This is the visible skin of a bent, fixed little finger on a desk automaton, about 20 mm wide and faceted like carved wood. The customer shapes it at home from a flat piece. It carries no load beyond handling.

It goes over a plywood backbone and three cross plates. Positions are (forward, up) in mm from the middle of the deck's top face.

- The backbone's back edge runs through (-20.9, 0.6), (-13.5, 15.3), (28.6, 25.4) and (42.7, 2.0), and ends at (42.7, -16.7).
- The cross plates are 18.9 mm wide, with a 7.7 mm flat top and 45° shoulders. The two in front are 16.7 mm deep.
- The next finger's side is 10.95 mm from this finger's centre plane.
- The skin goes on from the back of the finger. Its tip should hide the backbone's end.

Indoor use, 200 a year.

It has to travel flat and fold by hand, so it is 0.8 mm card, cut and scored by laser in one setting. The scores are 0.2 mm deep along the middle of each fold, on the outside, and the folds have a 0.8 mm inside radius.

Four back facets follow the backbone. Each carries a 45° shoulder and a side wall on both sides, 20 flats in one piece. Neighbouring shoulders and walls meet in seams 0.1 mm wide, which a bead of glue closes from inside.

Over the cross plates the shell is 20.5 mm wide, which leaves 0.7 mm to the next finger. The front of the shell is 18.5 mm deep, enough to cover the cross plates. The root's walls stop 0.6 mm above the deck. The finger runs 4 mm past the backbone's end, and the walls' lower tip corners are rounded to 11 mm like a fingertip.

The model, in CadQuery:

```python
"""Little shell.

x runs backward, y up and z across from the finger's centre plane. The middle of the deck's top face, the brief's datum,
is at x = 0, y = 178.
"""

import math
import cadquery as cq
from cadquery import Vector

CARD = 0.8
FOLD_R = CARD
SCORE = (0.35, 0.2)  # width and depth, along the middle of each fold
SEAM = 0.05  # each side of a seam in a skin, which a bead of glue closes from inside
RELIEF = 0.2  # where two folds meet
HALF_DEPTH = 21
PALM_Z = (66, 178)
FACET = 8.4
TIP_ROUND = 11
DIGIT_W = 20.5
DIGIT_DEPTH = 18.5
DIGIT_ROOT = (HALF_DEPTH + CARD, PALM_Z[1] + 0.6)
KNUCKLES = [(14, 194), (-29, 204.3), (-43.5, 180.2), (-43.5, 157.3)]


def polar(radius, angle):
    return radius * math.cos(math.radians(angle)), radius * math.sin(math.radians(angle))


def tan(angle):
    return math.tan(math.radians(angle))


def normal_of(corners):
    return sum((a.cross(b) for a, b in zip(corners, corners[1:] + corners[:1])), Vector()).normalized()


def inside(line, depth):
    """The line that runs `depth` to the left of a bent line, mitred at its corners."""
    line = [Vector(p) for p in line]
    lefts = [Vector(0, 0, 1).cross((b - a).normalized()) for a, b in zip(line, line[1:])]
    return [p + (a + b) * (depth / (1 + a.dot(b))) for p, a, b in zip(line, lefts[:1] + lefts, lefts + lefts[-1:])]


class Via(tuple):
    """A point that an arc passes through between two corners."""


class Facet:
    """One flat of a skin, given on its inner face. It is folded off the facet numbered `parent`."""

    def __init__(self, points, parent=None):
        self.points = points
        self.parent = parent


class Fold:
    """The round between two facets: it leaves the parent from start to end."""

    def __init__(self, parent, start, end, angle):
        self.parent = parent
        self.start = start
        self.end = end
        self.angle = angle


def creased(facets):
    """Sets the facets back from their folds and seams. Gives the facets' outlines, their outward normals and the folds."""
    rims = [list(facet.points) for facet in facets]

    def corners(n):
        return [p for p in rims[n] if not isinstance(p, Via)]

    def edges(n):
        return list(zip(corners(n), corners(n)[1:] + corners(n)[:1]))

    for n, facet in enumerate(facets):
        if facet.parent is not None and any(edge in edges(facet.parent) for edge in edges(n)):
            rims[n] = rims[n][:1] + rims[n][:0:-1]
    normals = [normal_of(corners(n)) for n in range(len(facets))]

    setbacks, hinges = {}, []
    for n, facet in enumerate(facets):
        for i, (a, b) in enumerate(edges(n)):
            for m in (m for m in range(n) if (b, a) in edges(m)):
                j, angle = edges(m).index((b, a)), math.degrees(normals[n].getAngle(normals[m]))
                setbacks[n, i] = setbacks[m, j] = FOLD_R * tan(angle / 2) if m == facet.parent else SEAM
                if m == facet.parent:
                    hinges.append(((m, j), (n, i), angle))
    bent = {edge for hinge in hinges for edge in hinge[:2]}

    starts, ends = {}, {}
    for n, normal in enumerate(normals):
        ways = [(b - a).normalized() for a, b in edges(n)]
        for i, corner in enumerate(corners(n)):
            before, after = (n, (i - 1) % len(ways)), (n, i)
            u, v = normal.cross(ways[i - 1]), normal.cross(ways[i])
            s, t, c = setbacks.get(before, 0), setbacks.get(after, 0), u.dot(v)
            corner = corner + (u * (s - c * t) + v * (t - c * s)) * (1 / (1 - c * c))
            relief = RELIEF * (before in bent and after in bent)
            ends[before], starts[after] = corner - ways[i - 1] * relief, corner + ways[i] * relief

    folds = []
    for parent, child, angle in hinges:
        along = (ends[parent] - starts[parent]).normalized()
        for mine, yours, way in ((starts, ends, along), (ends, starts, along * -1)):
            step = (yours[child] - mine[parent]).dot(way)
            mine[parent] = mine[parent] + way * max(step, 0)
            yours[child] = yours[child] + way * max(-step, 0)
        folds.append(Fold(parent[0], starts[parent], ends[parent], angle))

    flats = []
    for n in range(len(facets)):
        points = []
        for point in rims[n]:
            if isinstance(point, Via):
                points.append(point)
                continue
            i = corners(n).index(point)
            before, after = (n, (i - 1) % len(corners(n))), (n, i)
            points += [place[edge] for place, edge in ((ends, before), (starts, after)) if edge in bent] or [starts[after]]
        flats.append(points)
    return flats, normals, folds


def rim_face(points):
    """The flat face inside corners and arcs."""
    closed, edges = points + points[:1], []
    for k, point in enumerate(points):
        if isinstance(point, Via):
            edges.append(cq.Edge.makeThreePointArc(closed[k - 1], Vector(point), closed[k + 1]))
        elif not isinstance(closed[k + 1], Via):
            edges.append(cq.Edge.makeLine(point, closed[k + 1]))
    return cq.Face.makeFromWires(cq.Wire.assembleEdges(edges))


def lifted(points, z):
    return [Via((p[0], p[1], z)) if isinstance(p, Via) else Vector(p.x, p.y, z) for p in points]


def trough(width, facet):
    """Inside a finger's section: half the flat back, half the width, and how deep the side walls begin."""
    flat, half = facet / 2 - CARD * tan(22.5), width / 2 - CARD
    return flat, half, CARD + half - flat


def round_corner(corner, first, second):
    """The rounded end of a side wall, between the edges that run off toward `first` and `second`."""
    u, v = (first - corner).normalized(), (second - corner).normalized()
    middle = corner + (u + v) * (TIP_ROUND * (1 - math.sqrt(0.5)))
    return [corner + u * TIP_ROUND, Via(middle.toTuple()), corner + v * TIP_ROUND]


def band(row, first, second, k):
    """The corners of section k between two rows of points, each at its own height."""
    return lifted(row[0][k:k + 2], first) + lifted(row[1][k:k + 2][::-1], second)


def digit_line(depth):
    """A line inside a fixed finger's back, from the deck to the tip."""
    below = (KNUCKLES[0][0], 2 * DIGIT_ROOT[1] - KNUCKLES[0][1])
    return inside([below, DIGIT_ROOT, *KNUCKLES], depth)[1:]


def digit_facets():
    flat, half, flank = trough(DIGIT_W, FACET)
    top, low, edge = (digit_line(depth) for depth in (CARD, flank, DIGIT_DEPTH))
    mitre = low[1] - top[1]
    foot = low[1] + mitre * ((DIGIT_ROOT[1] - low[1].y) / mitre.y)
    walls = [
        [low[0], low[1], foot],
        [low[1], low[2], edge[2], Vector(edge[2].x, DIGIT_ROOT[1], 0), foot],
        [low[2], low[3], edge[3], edge[2]],
        [low[3], low[4], *round_corner(edge[4], low[4], edge[3]), edge[3]],
    ]
    facets = [Facet(band((top, top), -flat, flat, k), k - 1 if k else None) for k in range(4)]
    for k, wall in enumerate(walls):
        for side in (-1, 1):
            facets.append(Facet(band((top, low), side * flat, side * half, k), k))
            facets.append(Facet(lifted(wall, side * half), len(facets) - 1))
    return facets


flats, normals, folds = creased(digit_facets())

skin = cq.Workplane()
for flat, normal in zip(flats, normals):
    skin = skin.union(cq.Workplane(obj=cq.Solid.extrudeLinear(rim_face(flat), normal * CARD)))

for fold in folds:
    inner, outer = ([polar(r, a) for a in (0, fold.angle / 2, fold.angle)] for r in (FOLD_R, FOLD_R + CARD))
    out, line = normals[fold.parent], fold.end - fold.start
    end_view = cq.Plane(origin=fold.start - out * FOLD_R, xDir=out, normal=line)
    bend = (
        cq.Workplane(end_view)
        .moveTo(*outer[0])
        .threePointArc(outer[1], outer[2])
        .lineTo(*inner[2])
        .threePointArc(inner[1], inner[0])
        .close()
        .extrude(line.Length)
    )
    score = (
        cq.Workplane(end_view)
        .transformed(offset=(0, 0, -RELIEF), rotate=(0, 0, fold.angle / 2))
        .moveTo(FOLD_R + CARD, 0)
        .rect(2 * SCORE[1], SCORE[0])
        .extrude(line.Length + 2 * RELIEF)
    )
    skin = skin.union(bend).cut(score)

result = skin
```
